The front of a walking toy's foot gets a boot-like cap that a child pins on, 100,000 a year. The datum is on the foot plate's top face, midway between two holes at x = ±19.5 mm, with y toward the heel. Through each hole goes a split pin from above that needs a land 6.5 mm high with a 7.6 mm bore and mouths 8.6 mm wide and 2 mm deep. Its hexagonal head, 11 mm across flats and 6.5 mm high, stands on that land and must stay within reach of a pulling tool from the front and side. The foot plate ends at x = ±25.9 and y = −6.4, and an upright ankle plate stands at y = 13. On the foot's outer side an upright triangular plate, plugged on after the pins, stands 26 mm from the datum and hides the outer pin's head from that side. The cap takes the first blow when the robot falls 850 mm on its toes.

The cap fills the space it has: 51.8 mm wide, flush with the foot plate, and back to 0.1 mm from the ankle plate. It rises as a rounded arch to 23 mm, which spreads a blow better than a flat front would.

ABS is moulded as a shell, 1.6 mm thick over most of the arch and open below, so the arch cools evenly and the cap leaves the mould without slides.

The pins sit at the front corners, where the arch would bury their heads. Each corner is therefore cut away in a notch, open to the front and side. Its walls stand 6.9 mm from the pin's axis, while the head's corners reach 6.35 mm, so the head fits at any angle and the tool can get at it from the front. From the side it reaches the inner pin, but the outer one only with the triangular plate off.

In each notch a boss 10.8 mm wide rises to the full 6.5 mm, which gives the pin its land. The notch's floor round it has its top at 3.8 mm. Left solid, it would be too thick beside walls of 1.6 mm: it would take (3.8 / 1.6)² = 5.6 times as long to cool, and would sink and pull the pin's hole out of round. Both floors are therefore hollowed 2.2 mm deep from below, to 1.6 mm, and the bosses and 1.6 mm outer walls stand on the foot plate. Only at the cap's round front corners is there no room for a hollow between boss and wall. They run together there, up to 2.7 mm thick, and take (2.7 / 1.6)² = 2.8 times as long to cool as the walls, so the holes of the first mouldings must be gauged for roundness. Two moulded rivet heads and two short grooves are decoration.

The model, in FreeCAD:

```python
"""Toe cover."""

import math
import FreeCAD as App
import Part
from FreeCAD import Vector

PITCH = 13
THICK = PITCH / 2
EDGE = 6.4  # hole centre to a piece's edge
BORE, MOUTH, MOUTH_DEPTH, RING = 7.6, 8.6, 2, 10.8
LEAD_IN = 0.3
DRAFT = 1
SHELL = 1.6
TOE_W, TOE_D, TOE_H, TOE_FLOOR, TOE_SHOULDER_R = 2 * PITCH - 0.1, 19.3, 23.3, 3.8, 7
TOE_PIN_X, NOTCH_R = 1.5 * PITCH, 6.9
RIVET_R, RIVET_H, BLEND_R = 2.2, 0.7, 0.8


def polygon_face(points):
    return Part.Face(Part.makePolygon(points + points[:1]))


def turned(profile):
    """A solid of revolution about Z, from (r, z) corners."""
    face = polygon_face([Vector(r, 0, z) for r, z in profile])
    return face.revolve(Vector(0, 0, 0), Vector(0, 0, 1), 360)


def rounded_rectangle(x0, y0, x1, y1, r, z):
    """A wire at height z, from its low corner to its high one."""
    k = r * (1 - math.sqrt(0.5))
    return Part.Wire([curve.toShape() for curve in (
        Part.LineSegment(Vector(x0 + r, y0, z), Vector(x1 - r, y0, z)),
        Part.Arc(Vector(x1 - r, y0, z), Vector(x1 - k, y0 + k, z), Vector(x1, y0 + r, z)),
        Part.LineSegment(Vector(x1, y0 + r, z), Vector(x1, y1 - r, z)),
        Part.Arc(Vector(x1, y1 - r, z), Vector(x1 - k, y1 - k, z), Vector(x1 - r, y1, z)),
        Part.LineSegment(Vector(x1 - r, y1, z), Vector(x0 + r, y1, z)),
        Part.Arc(Vector(x0 + r, y1, z), Vector(x0 + k, y1 - k, z), Vector(x0, y1 - r, z)),
        Part.LineSegment(Vector(x0, y1 - r, z), Vector(x0, y0 + r, z)),
        Part.Arc(Vector(x0, y0 + r, z), Vector(x0 + k, y0 + k, z), Vector(x0 + r, y0, z)),
    )])


def drafted_block(x0, y0, x1, y1, r, z, height, taper):
    """A rounded block on z; a positive taper narrows it upward."""
    d = height * math.tan(math.radians(taper))
    bottom = rounded_rectangle(x0, y0, x1, y1, r, z)
    top = rounded_rectangle(x0 + d, y0 + d, x1 - d, y1 - d, r - d, z + height)
    return Part.makeLoft([bottom, top], True, True)


def through_hole():
    """The kit's hole, centred on z = 0: lead-in, mouth for the barb, bore."""
    m, top = MOUTH / 2, THICK / 2
    upper = [(m + LEAD_IN, top), (m + 0.03, top - LEAD_IN), (m, top - MOUTH_DEPTH), (BORE / 2, top - MOUTH_DEPTH)]  # a short bore needs no draft
    return turned([(0, top), *upper, *[(r, -z) for r, z in reversed(upper)], (0, -top)])


def toe_body(wall):
    """The toe cover's arch over z = 0, with its pins on y = 0; with a wall, the room inside."""
    front, back, side, top = wall - EDGE, TOE_D - EDGE - wall, TOE_W - wall, TOE_H - wall

    heel, shin = Vector(0, front, 0), Vector(0, front + 0.15, 4.5)
    crest, rear = Vector(0, back - 0.4, top), Vector(0, back, 0)
    spline = Part.BSplineCurve()
    spline.interpolate(
        Points=[shin, Vector(0, front + 4.3, top - 7.6 + 0.3 * wall), crest],
        InitialTangent=shin - heel,
        FinalTangent=Vector(0, 1, 0.2),
    )
    profile = Part.Face(Part.Wire([
        Part.makeLine(heel, shin),
        spline.toShape(),
        Part.makeLine(crest, rear),
        Part.makeLine(rear, heel),
    ]))
    toe = profile.extrude(Vector(side + 1, 0, 0)).fuse(profile.extrude(Vector(-side - 1, 0, 0)))

    height = top + 0.2
    narrow = side - height * math.tan(math.radians(DRAFT))
    arch = polygon_face([
        Vector(-side, -TOE_D, 0),
        Vector(side, -TOE_D, 0),
        Vector(narrow, -TOE_D, height),
        Vector(-narrow, -TOE_D, height),
    ]).extrude(Vector(0, 2 * TOE_D, 0))
    shoulders = [e for e in arch.Edges if e.CenterOfMass.z > height - 0.1 and abs(e.CenterOfMass.y) < 0.1]
    arch = arch.makeFillet(TOE_SHOULDER_R - wall, shoulders)
    return toe.common(arch).removeSplitter()


def pin_notch(floor, grow=0.0):
    """The notch round a pin on the Z axis, open toward +x and -y."""
    r = NOTCH_R + grow
    return drafted_block(-r, r - 30, 30 - r, r, 5.5 + grow, floor, TOE_H + 2, -DRAFT)


def pin_boss():
    return turned([(0, 0), (RING / 2 + 0.1, 0), (RING / 2, THICK), (0, THICK)])


def rivets(body, spots):
    """Round heads moulded on a body's top."""
    heads = []
    for x, y in spots:
        line = Part.makeLine(Vector(x, y, 0), Vector(x, y, TOE_H + 1)).common(body)
        hit = max(line.Vertexes, key=lambda v: v.Z)
        face = min(body.Faces, key=lambda f: f.distToShape(hit)[0])
        normal = face.normalAt(*face.Surface.parameter(hit.Point))
        heads.append(Part.makeSphere(RIVET_R, hit.Point - normal * (RIVET_R - RIVET_H), normal))
    return heads


def grooves(body, lines, width, depth):
    """Cutters that follow a body's top at an even depth, each from one point to another."""
    lowered = body.translated(Vector(0, 0, -depth))
    cutters = []
    for start, end in lines:
        a, b = Vector(*start, 2), Vector(*end, 2)
        along = (b - a).normalize() * (width / 2)
        across = Vector(-along.y, along.x, 0)
        slot = Part.Wire([
            Part.makeLine(a - across, b - across),
            Part.Arc(b - across, b + along, b + across).toShape(),
            Part.makeLine(b + across, a + across),
            Part.Arc(a + across, a - along, a - across).toShape(),
        ])
        cutters.append(Part.Face(slot).extrude(Vector(0, 0, 30)).cut(lowered))
    return cutters


corners = [
    App.Placement(Vector(TOE_PIN_X, 0, 0), App.Rotation()),
    App.Placement(Vector(-TOE_PIN_X, 0, 0), App.Rotation(Vector(0, 0, 1), -90)),
]


def at_corners(shape):
    return [shape.transformed(corner.toMatrix()) for corner in corners]


arch = toe_body(0)

room = toe_body(SHELL)
for keep in (
    pin_notch(TOE_FLOOR - SHELL, SHELL),  # the room reaches under the notch's floor
    turned([(0, -1), (RING / 2, -1), (RING / 2 + 0.1, TOE_FLOOR), (0, TOE_FLOOR)]),  # but leaves the boss, drafted downward
    pin_notch(-1, -NOTCH_R / 2),  # and the round outer corner, which its square one would break through
):
    for shape in at_corners(keep):
        room = room.cut(shape)

toe = arch
for notch in at_corners(pin_notch(TOE_FLOOR)):
    toe = toe.cut(notch)


def is_notch_rim(edge):
    """Where a notch's walls come out through the arch, above the notch's floor."""
    c = edge.CenterOfMass
    if c.z < TOE_FLOOR + 0.1 or abs(c.x) < TOE_PIN_X - NOTCH_R - 0.5 or c.y > NOTCH_R + 0.5:
        return False
    # of the edges that rise from the floor, only those at the front and the sides are outside
    rises = min(v.Z for v in edge.Vertexes) < TOE_FLOOR + 0.1
    return not rises or c.y < 0.5 - EDGE or abs(c.x) > TOE_W - 1


toe = toe.makeFillet(BLEND_R, [e for e in toe.Edges if is_notch_rim(e)])
for head in rivets(arch, [(9.6, 6), (-9.6, 6)]):
    toe = toe.fuse(head)
for groove in grooves(arch, [((s * TOE_PIN_X, 8.7), (s * TOE_PIN_X, 11.6)) for s in (1, -1)], 1, 0.5):
    toe = toe.cut(groove)
toe = toe.common(drafted_block(-TOE_W - 0.1, -EDGE - 0.1, TOE_W + 0.1, 2 * TOE_D - EDGE - 0.1, EDGE, 0, TOE_H + 1, DRAFT))
for boss in at_corners(pin_boss()):
    toe = toe.fuse(boss)
toe = toe.removeSplitter().cut(room)
for s in (1, -1):
    toe = toe.cut(through_hole().translated(Vector(s * TOE_PIN_X, 0, THICK / 2)))

result = toe.removeSplitter()
Part.show(result)
```
